This is the shell of a flat outdoor sonar station on which a small drone lands. Datum: middle of the underside, x right, y rearward, z up, in mm.
- Top face at z 19. A 198 × 198 × 3 pad is glued on it, centre -41/-1; a hand presses its middle with 200 N.
- A stack of seven 50 mm coils touches the pad from below, one central and six at radius 29, every 60° from +x. The stack is 3 high, with a 120 mm square ferrite sheet under it.
- Sonar window: spigot 68 × 179, R8, 3.7 deep, centre 100.5/-2.5.
- Boards, 2.2 × 6 screws from below. Faces at z 13.3: 38.5/-82, 38.5/-41, 38.5/0, 137.5/-73, 137.5/-9, 44.5/19, 44.5/71, 137.5/19, 137.5/71, -104/-73, -106/-4, -106/48, -124/-73, -124/65. At z 7.1: -56.5/-65, -22.5/-76, -56.5/64, -8.5/64.
- Flush 1.5 mm bottom sheet, 2.9 × 9.5 screws at x -137.5, -64, 9.5, 137.5, y ±92.5.
- Rear M8 inlet, x -105, z 9.2; nut 13 across flats.
- Sun, showers; 200 a year.

Everything inside is reached from below, so I mill the shell from white ASA plate in one set-up, open side up. ASA stands the sun. Only the inlet's hole is drilled afterwards.

The top wall is 3 mm round the coils, as deep as their stack, so the ferrite lies flat against its underside. Six lobes in the opening locate the outer coils with 0.3 mm of play. Between the front and rear walls, 192 mm apart, pad and wall work together as 6 mm. On the 89 mm of width left beside the opening, 200 N gives 6 × 200 × 192 / 4 / (89 × 6²) = 18 MPa, which ASA bears.

By the window the wall is 5 mm thick, and the spigot has 0.15 mm of play a side. Bosses are 7 mm wide. Those at x 137.5 stand too near the 4 mm side wall for a cutter to pass behind, so they are tongues of it. The wall's underside at z 16 also keeps the inlet's nut from turning.

CAD program (build123d, mm):

```python
"""Housing."""

from build123d import *

HOUSING_W, HOUSING_D, HOUSING_H, REAR_CUT = 290, 200, 19, 5
HOUSING_WALL, INNER_RADIUS = 4, 3.5
DECK_Z, SONAR_DECK_Z, SONAR_BAY_X = 16, 14, 32  # undersides of the top wall
COVER_T = 1.5
COVER_RIM = 2
COVER_RADIUS = 6.5
LUG_D, LUG_PILOT, LUG_DEPTH = 9, 2.3, 9.5
LUGS = [(x, y) for x in (-137.5, -64, 9.5, 137.5) for y in (-92.5, 92.5)]
BOSS_D = 7
BOSS_PILOT = 1.75
BOSS_DEPTH = 5
INLET_X = -105
INLET_Z = 9.2
INLET_HOLE = 8.2
PAD_AT = (-41, -1)
TX_COIL_D = 50
TX_PITCH = 29
TX_PLAY = 0.3
TX_COILS = [  # direction and distance from the pad's middle, layer under the pad
    (180, TX_PITCH, 1), (120, TX_PITCH, 2), (60, TX_PITCH, 1), (210, 0, 3), (0, TX_PITCH, 2), (240, TX_PITCH, 2), (300, TX_PITCH, 1)]
WINDOW_R = 8
WINDOW_AT = (100.5, -2.5)
SPIGOT_W, SPIGOT_L, SPIGOT_PLAY, SPIGOT_H = 68, 179, 0.15, 3.7
MIC_ARRAY_Y = -41
ARRAY_GASKET_T, ARRAY_SQUEEZE = 3, 1  # soft foam, 3 kPa, which bows the board by 0.2
EMITTER_ARRAY_Y = 50
HIGH_BOSS_Z, LOW_BOSS_Z = HOUSING_H - SPIGOT_H - ARRAY_GASKET_T + ARRAY_SQUEEZE, 7.1
BOARDS = {  # origin in the station, the boss face that it is screwed to, its edges and holes about its origin
    "Microphone board": dict(at=(WINDOW_AT[0], MIC_ARRAY_Y), top=HIGH_BOSS_Z, x=(-68, 40), y=(-54.5, 52.5),
                             holes=[(-62, -41), (-62, 0), (-62, 41), (37, -32), (37, 32)]),
    "Emitter board": dict(at=(WINDOW_AT[0], EMITTER_ARRAY_Y), top=HIGH_BOSS_Z, x=(-68, 40), y=(-37.5, 40),
                          holes=[(x, y) for x in (-56, 37) for y in (-31, 21)]),
    "FPGA board": dict(at=(-32.5, -35), top=LOW_BOSS_Z, x=(-29, 29), y=(-46, 104), holes=[(-24, -30), (10, -41), (-24, 99), (24, 99)]),
    "Control board": dict(at=(-118.5, 0), top=HIGH_BOSS_Z, x=(-21, 21), y=(-78, 70),
                          holes=[(14.5, -73), (12.5, -4), (12.5, 48), (-5.5, -73), (-5.5, 65)]),
}
ON_BASE = (Align.CENTER, Align.CENTER, Align.MIN)


def housing_outline(inset=0.0):
    """The housing's plan with its cut rear corners; inset, its corners are rounded for the cutter."""
    with BuildSketch() as plan:
        if inset:
            RectangleRounded(HOUSING_W - 2 * inset, HOUSING_D - 2 * inset, COVER_RADIUS + COVER_RIM - inset)
        else:
            Rectangle(HOUSING_W, HOUSING_D)
            chamfer(plan.vertices().group_by(Axis.Y)[-1], REAR_CUT)
    return plan.sketch


def cavity_outline():
    """The room inside the walls, round the lugs for the cover's screws."""
    with BuildSketch() as cavity:
        Rectangle(HOUSING_W - 2 * HOUSING_WALL, HOUSING_D - 2 * HOUSING_WALL)
        for x, y in LUGS:
            with Locations((x, y)):
                Rectangle(LUG_D, LUG_D, mode=Mode.SUBTRACT)
        fillet(cavity.vertices(), INNER_RADIUS)
    return cavity.sketch


def spigot_outline(play=0.0):
    with BuildSketch() as outline:
        RectangleRounded(SPIGOT_W + 2 * play, SPIGOT_L + 2 * play, WINDOW_R + play)
    return outline.sketch


def bosses(top):
    """Where the bosses stand that end at that height."""
    return [(b["at"][0] + x, b["at"][1] + y) for b in BOARDS.values() if b["top"] == top for x, y in b["holes"]]


def boss_plan(top):
    """The bosses that end at that height; those by the right wall are tongues of it."""
    wall = HOUSING_W / 2 - HOUSING_WALL
    with BuildSketch() as plan:
        for x, y in bosses(top):
            if wall - x > BOSS_D:
                with Locations((x, y)):
                    Circle(BOSS_D / 2)
            else:
                with BuildLine():
                    reach, flank = x - BOSS_D / 2 + 1, BOSS_D / 2 + INNER_RADIUS
                    FilletPolyline((wall, y - 2 * flank), (wall, y - flank - 2), (reach, y - BOSS_D / 2), (reach, y + BOSS_D / 2),
                                   (wall, y + flank + 2), (wall, y + 2 * flank), radius=INNER_RADIUS)
                    Polyline((wall, y + 2 * flank), (wall + 1, y), (wall, y - 2 * flank))
                make_face()
    return plan.sketch


with BuildPart() as housing:
    extrude(housing_outline(), amount=HOUSING_H)
    extrude(housing_outline(COVER_RIM), amount=COVER_T, mode=Mode.SUBTRACT)
    extrude(cavity_outline(), amount=SONAR_DECK_Z, mode=Mode.SUBTRACT)
    # the top wall is thinner under the landing pad
    with BuildSketch() as bay:
        add(cavity_outline())
        split(bisect_by=Plane.YZ.offset(SONAR_BAY_X), keep=Keep.BOTTOM)
        fillet(bay.vertices().group_by(Axis.X)[-1], INNER_RADIUS)
    extrude(amount=DECK_Z, mode=Mode.SUBTRACT)
    for top in (HIGH_BOSS_Z, LOW_BOSS_Z):
        with BuildSketch(Plane.XY.offset(top)):
            add(boss_plan(top))
        extrude(amount=HOUSING_H - 1 - top)
        with Locations(*[(x, y, top) for x, y in bosses(top)]):
            Cylinder(BOSS_PILOT / 2, BOSS_DEPTH, align=ON_BASE, mode=Mode.SUBTRACT)
    with Locations(*[(x, y, COVER_T) for x, y in LUGS]):
        Cylinder(LUG_PILOT / 2, LUG_DEPTH, align=ON_BASE, mode=Mode.SUBTRACT)
    # openings for the sonar window and the charging coils, which its six lobes locate
    with BuildSketch(Plane.XY.offset(SONAR_DECK_Z)):
        with Locations(WINDOW_AT):
            add(spigot_outline(SPIGOT_PLAY))
        with Locations(PAD_AT):
            Circle(TX_PITCH)
            with PolarLocations(TX_PITCH, len(TX_COILS) - 1, rotate=False):
                Circle(TX_COIL_D / 2 + TX_PLAY)
    extrude(amount=HOUSING_H - SONAR_DECK_Z, mode=Mode.SUBTRACT)
    with Locations(Location((INLET_X, HOUSING_D / 2, INLET_Z), (90, 0, 0))):
        Cylinder(INLET_HOLE / 2, HOUSING_WALL, align=ON_BASE, mode=Mode.SUBTRACT)

result = housing.part
```
